A control console hangs on an arm that swivels at a machine's side. Its hub turns between two horizontal lugs, one above and one below.

Requirements:
1. Each lug is fixed to an upright steel plate whose face is 36.5 mm from the swivel's axis.
2. The hub is 70 mm in diameter; the gap between the lugs is 65 mm.
3. An M12 pivot screw runs through both lugs and the hub, and must be held without play.
4. An M10 lock screw passes through the upper lug, 25 mm from the axis on the side away from the machine. Its tip presses on the hub to hold the swing.
5. Load: an operator pulls the console with 200 N, 600 mm above the hub, and the console's own weight adds 20 N m.
6. The yearly need is 300, two for each machine.

The pull gives 120 N m, and the console's weight brings it to 140 N m. Shared by two lugs about 77 mm apart, that is 1.8 kN in the plane of each lug. Pulled sideways, 36.5 mm from the plate, the 80 × 12 mm root sees only 5 MPa. Strength doesn't decide the thickness; the threads do. In 12 mm an M12 screw has nearly seven turns and the M10 has eight, so both lugs are tapped. The threads alone leave the pivot screw a little play: a nut tightened on the upper lug takes it up there, and the lock screw, which forces the lugs apart as it presses on the hub, takes it up in the lower one, but only while it is tight. With the lock slack for a swing, the lower thread has its play again, and the third requirement is missed. A second nut must be tightened under the lower lug, on a pivot screw long enough to take it.

The outline is a half circle of 40 mm radius round the axis, run straight back to the upright plate. It covers the hub by 5 mm, except toward the plate, which the hub clears by 1.5 mm, and leaves 10 mm of steel outside the lock screw's hole.

I laser cut it from S235 plate. Upper and lower lugs are the same piece, so the lower one has a spare M10 hole. The threads are cut after welding, through both lugs in line.

The model, in CadQuery:

```python
"""Swivel lug."""

import cadquery as cq

SIDE_X, SIDE_T = 1026, 25
OUTSIDE = SIDE_X + SIDE_T / 2
SWIVEL_X = 1085
SWIVEL_LUG_T = 12
SWIVEL_PLATE_T = 10
SWIVEL_LOCK = 25

piece = (
    cq.Workplane("XY")
    .moveTo(OUTSIDE + SWIVEL_PLATE_T - SWIVEL_X, -40)
    .lineTo(0, -40)
    .threePointArc((40, 0), (0, 40))
    .lineTo(OUTSIDE + SWIVEL_PLATE_T - SWIVEL_X, 40)
    .close()
    .extrude(SWIVEL_LUG_T)
)
piece = piece.faces(">Z").workplane(origin=(0, 0, 0)).hole(12)
piece = piece.faces(">Z").workplane(origin=(SWIVEL_LOCK, 0, 0)).hole(10)

result = piece
```
